Half of an ROV's thrusters need a left-handed propeller, so that shaft reactions cancel. It must push well both ways. 90 a year.

Datum: shaft axis, z toward the motor's fixed end. It runs in a duct with a 60 mm throat from z −23 to 0; a knock may push the duct 1.2 mm inward. Fixed struts reach down to z −7 at the duct's wall, and the fixed motor pod starts at z 3.

It sits on a rotor 29 mm in diameter, whose end face is at z −31 and which reaches z 1. The rotor has M3 threads at x ±10.5 for 10 mm button screws. Four 5 mm water holes at radius 8.5, at 60°, 120°, 240° and 300°, cool the motor and must stay supplied.

Torque is 0.15 N m, 0.22 at peak; thrust reaches 20 N at 2,350 rpm. Sea water, with some grit.

Twisted blades on a hollow hub, 90 a year, suit nylon powder printing with the shaft upright. PA12 is tough enough for grit.

The diameter is 57 mm, which leaves 1.5 mm to the throat, more than the 1.2 mm a knock may take. The hub is a 36 mm cup over the rotor, with about 3 mm of wall. It ends at z 2, 1 mm short of the pod. A 29.3 mm bore centres it on the rotor's end.

Six blades fill z −24 to −9, 2 mm clear of the struts. Each twists 44° over that height and is skewed by 20° from root to tip. Measured around the shaft, thickness runs 1.5, 3 and 1.5 mm from edge to edge, the same both ways, because the propeller must also reverse. Square to the slanting blade, that is about 1, 2 and 1 mm at the hub and 0.8, 1.6 and 0.8 mm at the tip, which powder printing can still make.

Two screws carry the torque: 0.22 / (2 × 0.0105) = 10.5 N each. Water enters a 10.5 mm eye and reaches the rotor's holes through a slot 2 mm deep in the hub's 4 mm floor.

CAD program (CadQuery, mm):

```python
"""Left propeller."""

import math
import cadquery as cq

M3_CLEAR = 3.4
PROP_D, HUB_D, HUB_FACE, HUB_TOP, HUB_END, HUB_EYE, PROP_SCREW_R = 57, 36, -35, 2, 4, 10.5, 10.5
BLADES, BLADE_FROM, BLADE_TO, BLADE_TWIST, BLADE_SKEW = 6, -24, -9, 44, 20
CAN_D = 29
CAN_END = -27
ROTOR_FACE = HUB_FACE + HUB_END
DRAIN_WAY = (23, 14, 2)


def polar(r, angle):
    return r * math.cos(math.radians(angle)), r * math.sin(math.radians(angle))


def turned(outline):
    """A solid of revolution about z from (r, z) corners."""
    return cq.Workplane("XZ").polyline(outline).close().revolve(360, (0, 0), (0, 1))


PROP_SCREWS = [(-PROP_SCREW_R, 0), (PROP_SCREW_R, 0)]
hand = -1

root, tip = HUB_D / 2 - 1, PROP_D / 2
stations = ((root, 0), ((root + tip) / 2, 0.55 * BLADE_SKEW), (tip, BLADE_SKEW))
blade = cq.Workplane("XY")
for along, thick in ((0, 1.5), (0.25, 2.6), (0.5, 3), (0.75, 2.6), (1, 1.5)):
    back, face = (
        [
            polar(r, hand * (along * BLADE_TWIST + skew + side * math.degrees(thick / 2 / r)))
            for r, skew in stations
        ]
        for side in (-1, 1)
    )
    blade = (
        blade.copyWorkplane(cq.Workplane("XY", origin=(0, 0, BLADE_FROM + along * (BLADE_TO - BLADE_FROM))))
        .moveTo(*back[0])
        .threePointArc(back[1], back[2])
        .lineTo(*face[2])
        .threePointArc(face[1], face[0])
        .close()
    )
blade = blade.loft()

prop = turned([(0, HUB_FACE), (HUB_D / 2 - 3, HUB_FACE), (HUB_D / 2, HUB_FACE + 3.5), (HUB_D / 2, HUB_TOP), (0, HUB_TOP)])
for i in range(BLADES):
    prop = prop.union(blade.rotate((0, 0, 0), (0, 0, 1), -8 + i * 360 / BLADES))

rotor_seat = cq.Workplane("XY", origin=(0, 0, ROTOR_FACE))
can_seat = cq.Workplane("XY", origin=(0, 0, CAN_END))
prop = (
    prop.cut(rotor_seat.circle(CAN_D / 2 + 0.15).extrude(CAN_END - ROTOR_FACE))  # pilot on the rotor hub's rim
    .cut(can_seat.circle(CAN_D / 2 + 0.5).extrude(HUB_TOP - CAN_END))
    .cut(cq.Workplane("XY", origin=(0, 0, ROTOR_FACE)).slot2D(*DRAIN_WAY[:2], angle=90).extrude(-DRAIN_WAY[2]))
    .copyWorkplane(cq.Workplane("XY", origin=(0, 0, ROTOR_FACE)))
    .pushPoints([(0, 0)])
    .hole(HUB_EYE)
    .copyWorkplane(cq.Workplane("XY", origin=(0, 0, ROTOR_FACE)))
    .pushPoints(PROP_SCREWS)
    .hole(M3_CLEAR)
)

result = prop
```
